The cap of a robot joint is held by three screws, and we want them hidden under a cover that goes on by hand and comes off with a flat blade. The arm works beside people, so leave no sharp edge.

Measure from the cap's top edge, z = 0, upward. There the cap is 112.3 mm across outside and 108.2 mm in its bore. Six short beads stand 0.5 mm into the bore with their crests at z −1; their undersides slope at 45°. A ledge lies at z −3.3. At the back, the cap has a notch for the blade.

The cover also holds a translucent ring, 81 mm across, glued to its underside at z 4.8 and seen through a 76 mm opening. Stay under 8 mm above the edge. We need 900 a year.

A snap-on ring leaves no fastener in sight. It is moulded in PC-ABS, which is tough enough to flex over the beads each time the cap is serviced.

A skirt, 1.2 mm thick, reaches 3 mm into the cap and stops 0.3 mm above the ledge. Its barb is 108 mm across and the bead crests leave 107.2, so it catches by 0.4 mm a side. The barb's upper face slopes at 45° like the beads, so a blade can lift it out again. Two slides in the mould form it.

The outside starts flush with the cap and rounds over with a 6.65 mm radius to a top 7 mm up. The top is 2.2 mm thick, which puts its underside at z 4.8 for the ring. Just above the seam the wall grows to 3.9 mm, since it must both cover the cap's edge and carry the skirt; watch for sink marks there.

CAD program (FreeCAD, mm):

```python
"""Large crown. It snaps into the cap, and is prised off at the notch to reach the cap's screws. The cap's top edge, the brief's z = 0, is at z = 129 here."""

import FreeCAD as App
import Part
from FreeCAD import Vector
from math import sin, sqrt, tan

BARB = 0.5

# housing, cap and tail
barrel = ((61, 0), (65.3, 58), (58.5, 131))  # three points of the barrel's arc
proud = 2.7  # of the cheeks over cap and tail
skin = 2.2  # wall of the mouldings
seam_z, top_z = 129, 136
dish_r = 38
snap_length = 3


def section(*corners):
    """The half section of a round piece, through corners (r, z) or (r, z, radius)."""
    points = [Vector(c[0], 0, c[1]) for c in corners]
    bends = []
    for i, corner in enumerate(points):
        if len(corners[i]) > 2:
            radius = corners[i][2]
            back = (points[i - 1] - corner).normalize()
            ahead = (points[(i + 1) % len(points)] - corner).normalize()
            half = back.getAngle(ahead) / 2
            start = corner + back * (radius / tan(half))
            middle = corner + (back + ahead).normalize() * (radius / sin(half) - radius)
            end = corner + ahead * (radius / tan(half))
            bends.append((start, middle, end))
        else:
            bends.append((corner,))
    edges = []
    for i, bend in enumerate(bends):
        edges.append(Part.LineSegment(bends[i - 1][-1], bend[0]).toShape())
        if len(bend) > 1:
            edges.append(Part.Arc(*bend).toShape())
    return Part.Face(Part.Wire(edges))


def barrel_r(z, less=0):
    circle = Part.Circle(*[Vector(x, y, 0) for x, y in barrel])
    return circle.Center.x + sqrt(circle.Radius**2 - (z - circle.Center.y) ** 2) - less


cap_bore_r = round(barrel_r(seam_z, proud) - skin + 0.1, 1)
bead_z = seam_z - 1

outer, barb, under, height = barrel_r(seam_z, proud), cap_bore_r - 0.1, top_z - skin, top_z - seam_z
neck, tip_z, barb_z = barb - BARB + 0.02, seam_z - snap_length, bead_z - BARB + 0.05
inner = neck - 1.2
crown = section((outer, seam_z), (outer - 0.15 * height, top_z, 0.95 * height), (dish_r + 0.8, top_z, skin), (dish_r, under),
                (inner - 0.1, under, under - seam_z - 0.5), (inner, tip_z), (neck - 0.1, tip_z), (barb, barb_z),
                (neck, barb_z + barb - neck), (neck, seam_z)).revolve(Vector(0, 0, 0), Vector(0, 0, 1), 360)

result = crown
Part.show(result)
```
